- Holds one end of a sheet cover on the rear of a beam, between two columns.
- Measure from the corner of the column's inner face and the cover's inner face, at the height of the motor's axis, here called the middle.
- Column threads: M3, 8.3 mm in from the cover, 45 mm above and below the middle.
- Cover screws: M3, 26 mm from the column, 30 mm above and below the middle. They are undone whenever the motor is serviced.
- A motor's back is 22.8 mm in from the cover, and its side about 3 mm from one column. It comes out towards the cover, and its pulley is free after 26.5 mm.
- A hand may lean on the cover with 150 N, at worst all at one end.
- Dry indoor use, inside the cover.
- 800 a year, two per machine.

Two faces at right angles call for an angle, and sheet is enough. It is laser-cut from 1.5 mm DC01, bent once and zinc-plated. The leg behind the cover is 34 mm long. The one on the column is 16 mm, which stays 6.8 mm clear of the motor. The long leg does stand in the motor's way out: it leaves 21.3 mm, and the pulley needs 26.5 mm. To take the motor out, undo the two column screws and remove this bracket first.

The height of 110 mm takes both pairs of screws and gives the fold its strength. A push of 150 N at 26 mm bends it with 3,900 N mm. At the column screws, with their holes taken off, the section modulus is 103 x 1.5² / 6 = 39 mm³, so the stress is about 100 MPa.

A thread cut in 1.5 mm sheet would hold three turns of M3 and wear with service. The long leg therefore has 4.2 mm holes for pressed-in nuts, and the short leg plain 3.4 mm holes. The piece is symmetrical about its middle, so it fits either end.

CAD program (build123d, mm):

```python
"""Cover bracket. Its corner is the origin: the long leg lies behind the rear cover, the short one on a column."""

from build123d import *

SHEET = 1.5
CLEAR = {3: 3.4, 4: 4.5, 5: 5.5, 6: 6.6, 8: 9}
CLINCH_HOLE = {3: 4.2, 4: 5.4, 5: 6.4}
WIDTH = 470
COLUMN_T = 35
SPAN = WIDTH - 2 * COLUMN_T
FASCIA_SCREW = (174, 30)
BRACKET_H, BRACKET_LEGS, BRACKET_HOLE = 110, (34, 16), (8.3, 45)  # the rear cover's brackets
RIGHT = (1, 0, 0)
FORE = (0, -1, 0)
HANG = (Align.CENTER, Align.CENTER, Align.MAX)


def facing(points, out):
    """A place at each point, its z pointing out of the metal."""
    return [Plane(point, z_dir=out).location for point in points]


def drill(places, d, depth):
    with Locations(*places):
        Cylinder(d / 2, depth, align=HANG, mode=Mode.SUBTRACT)


def front_view(points, y):
    """Places on a face that looks forward, with their x to the right."""
    return [Plane((x, y, z), x_dir=RIGHT, z_dir=FORE).location for x, z in points]


def bent(plane, middle, t, length):
    """Sheet of thickness t, folded along the line middle and run out along the plane's normal."""
    with BuildSketch(plane) as section:
        with BuildLine():
            FilletPolyline(*middle, radius=1.5 * t)
        trace(line_width=t)
    extrude(section.sketch, length, dir=plane.z_dir)


BRACKET_NUTS = [(FASCIA_SCREW[0] - SPAN / 2, s * FASCIA_SCREW[1]) for s in (-1, 1)]

with BuildPart() as bracket:
    bent(Plane.XY.offset(-BRACKET_H / 2), [(-BRACKET_LEGS[0], SHEET / 2), (-SHEET / 2, SHEET / 2), (-SHEET / 2, BRACKET_LEGS[1])], SHEET, BRACKET_H)
    drill(front_view(BRACKET_NUTS, 0), CLINCH_HOLE[3], SHEET)
    drill(facing([(0, BRACKET_HOLE[0], s * BRACKET_HOLE[1]) for s in (-1, 1)], RIGHT), CLEAR[3], SHEET)

result = bracket.part
```
